This piece closes the front of an inspection robot's hull and carries its forward sensors. Give x from the centreline and heights from the floor.

- The hull is 184 mm wide. Nuts wait behind the plate: M4 at x ±79, heights 236 and 267, and at x ±54 and ±76, height 209.
- A lid slopes down to the front at 9°. The underside of its foam gasket, carried on down the slope, meets the plate's front face at height 303; the gasket itself is a strip 15 mm wide here and begins 25 mm back. Two M4 lid screws come down at x ±79, 34 mm back along the slope.
- A scanner's bracket bolts to the front with two M5 screws at x ±30, height 258. The scanner weighs 1.1 kg, centred 69 mm ahead; bumps reach 3 g.
- Two M12 range sensors, at x ±94 and height 178, look forward and 12° up.
- Dripping water and dust. 40 a year.

The scanner pulls with 1.1 × 9.81 × 3 = 32 N at 69 mm, which is 2.2 N m. I take 3 mm sheet for this plate, 3.4 times as stiff as 2 mm. It is 5052, laser-cut and bent, so no tool is needed.

The top edge folds back through 81° and so lies along the lid's 9° slope. This ledge is 41 mm deep, which puts the lid's nuts 7.3 mm from its rear edge and gives the gasket a flat seat. An M4 clinch nut asks 6.9 mm from its centre to an edge, or the edge can bulge as the nut is pressed in; a 40 mm ledge would leave only 6.3 mm. The hull's side plates have ledges of their own for the lid, which start 40.8 mm back along the slope and would touch this one. I ask their designer to shorten those by 1 mm at the front, which leaves a gap of 0.8 mm.

The sensors sit outside the hull's 92 mm half width. Two ears therefore hang from the lower edge and reach out to x 113. Each is bent 12° forward at its root, which points its sensor up by the same angle, and has a 12.3 mm hole.

Hull screws pass through 4.5 mm holes. The bracket and lid screws need threads here, so their holes take clinch nuts.

The plate meets the hull metal on metal, and the ledge's bend leaves a notch 2 mm wide and 5 mm high at each upper corner. Joint and notches get a bead of sealant at assembly, to keep water and dust out.

The model, in CadQuery:

```python
"""Nose plate."""

import math
import cadquery as cq

THIN, THICK = 2, 3  # sheet
FLANK = 92  # outside of the side plates
NOSE = -336  # outside of the end plate
BELLY, DECK = 166, 350
CREASE, HOOD_SLOPE = -66, 9  # the hood falls from here to the nose
RAMP_START, RAMP_SLOPE = 243, 19  # the belly rises to both ends
NOSE_FOOT = 193
NOSE_LEDGE = 41  # leaves 7.3 behind the lid's clinch nuts, which ask 6.9
FOAM_GAP = 2
SCREW_LINE = 79
HOOD_SCREWS = (24, 132, 240)  # the lid's screws, down the slope from its crease; only the last goes into this plate
NOSE_SCREWS_Z = (236, 267)
SILL_SCREWS_X, SILL_RISE = (-76, -54, 54, 76), 12  # end plates to the belly
EAR_BEND, EAR_SENSOR = 12, (94, 15)  # across, and down from the nose plate's foot
EAR = [(50, 2), (97, 2), (113, 9), (102, 30), (50, 5)]
EAR_ROUND = 2  # its two outer corners
SCANNER_SCREW_Z = 258
BRACKET_SCREWS_X = 30
CLEAR = {1.6: 1.8, 3: 3.4, 4: 4.5, 5: 5.5, 6: 6.6, 8: 9}  # ISO 273 medium
CLINCH_HOLE = {3: 4.2, 4: 5.4, 5: 6.4}
BOTH = (-1, 1)


def sin(angle):
    return math.sin(math.radians(angle))


def cos(angle):
    return math.cos(math.radians(angle))


def tan(angle):
    return math.tan(math.radians(angle))


def setback(t, angle):
    """From the outside corner of a bend to where the sheet starts to curve."""
    return 2 * t * tan(angle / 2)


def fold(corner, out, width, leg, t, angle):
    """A flange with an inner radius of t, from the outside corner along -X. The sheet runs up (out = 1) or down (-1) into the bend."""
    x, y, z = corner
    back = setback(t, angle)
    section = cq.Plane(origin=(x, y, z - out * back), xDir=(0, 0, out), normal=(-1, 0, 0))

    def arc(r, f):
        return (r * sin(angle * f), 2 * t - r * cos(angle * f))

    def tip(r):
        u, v = arc(r, 1)
        return (u + (leg - back) * cos(angle), v + (leg - back) * sin(angle))

    return (
        cq.Workplane(section)
        .moveTo(*arc(2 * t, 0))
        .threePointArc(arc(2 * t, 0.5), arc(2 * t, 1))
        .lineTo(*tip(2 * t))
        .lineTo(*tip(t))
        .lineTo(*arc(t, 1))
        .threePointArc(arc(t, 0.5), arc(t, 0))
        .close()
        .extrude(width)
    )


HOOD = cq.Plane(origin=(0, CREASE, DECK - THIN), xDir=(1, 0, 0), normal=(0, -sin(HOOD_SLOPE), cos(HOOD_SLOPE)))  # its underside
SILL = BELLY + (abs(NOSE + THICK) - RAMP_START) * tan(RAMP_SLOPE)
EAR_FACE = cq.Plane(origin=(0, NOSE + THICK, NOSE_FOOT), xDir=(1, 0, 0), normal=(0, cos(EAR_BEND), -sin(EAR_BEND)))  # their back; y runs down


def ledge_at(y):
    return DECK - THIN - (CREASE - y) * tan(HOOD_SLOPE) - FOAM_GAP / cos(HOOD_SLOPE)


top, inner = ledge_at(NOSE), FLANK - THIN - 0.2
ledge_bend = 90 - HOOD_SLOPE
front = cq.Workplane("XZ", origin=(0, NOSE, 0))

# flat sheet, with a relief beside each ear
ear_line = NOSE_FOOT + setback(THICK, EAR_BEND)
ledge_line = top - setback(THICK, ledge_bend)
relief = EAR[0][0] - THICK
half = [(relief, NOSE_FOOT), (relief, ear_line), (FLANK, ear_line), (FLANK, ledge_line)]
plate = front.polyline(half + [(-x, z) for x, z in reversed(half)]).close().extrude(-THICK)

# ledge under the hood
plate = plate.union(fold((inner, NOSE, top), 1, 2 * inner, NOSE_LEDGE, THICK, ledge_bend))

# ears
ear_outline = cq.Sketch().polygon(EAR + EAR[:1]).vertices(">X or >Y").fillet(EAR_ROUND).reset()
ear = (
    cq.Workplane(EAR_FACE)
    .placeSketch(ear_outline)
    .extrude(-THICK)
    .union(fold((FLANK, NOSE + THICK, NOSE_FOOT), -1, FLANK - EAR[0][0], 4, THICK, EAR_BEND))
)
plate = plate.union(ear).union(ear.mirror("YZ"))

# holes
nose_screws = [(s * SCREW_LINE, z) for s in BOTH for z in NOSE_SCREWS_Z]
nose_sill_screws = [(x, SILL + SILL_RISE) for x in SILL_SCREWS_X]
bracket_screws = [(s * BRACKET_SCREWS_X, SCANNER_SCREW_Z) for s in BOTH]
hood_screws = [(s * SCREW_LINE, -HOOD_SCREWS[-1]) for s in BOTH]
ear_sensors = [(s * EAR_SENSOR[0], EAR_SENSOR[1]) for s in BOTH]

plate = (
    plate.copyWorkplane(front)
    .pushPoints(nose_screws + nose_sill_screws)
    .hole(CLEAR[4], THICK)
    .copyWorkplane(front)
    .pushPoints(bracket_screws)
    .hole(CLINCH_HOLE[5], THICK)
    .copyWorkplane(cq.Workplane(HOOD).workplane(offset=-FOAM_GAP))
    .pushPoints(hood_screws)
    .hole(CLINCH_HOLE[4], THICK)
    .copyWorkplane(cq.Workplane(EAR_FACE))
    .pushPoints(ear_sensors)
    .hole(12.3, THICK)
)

result = plate
```
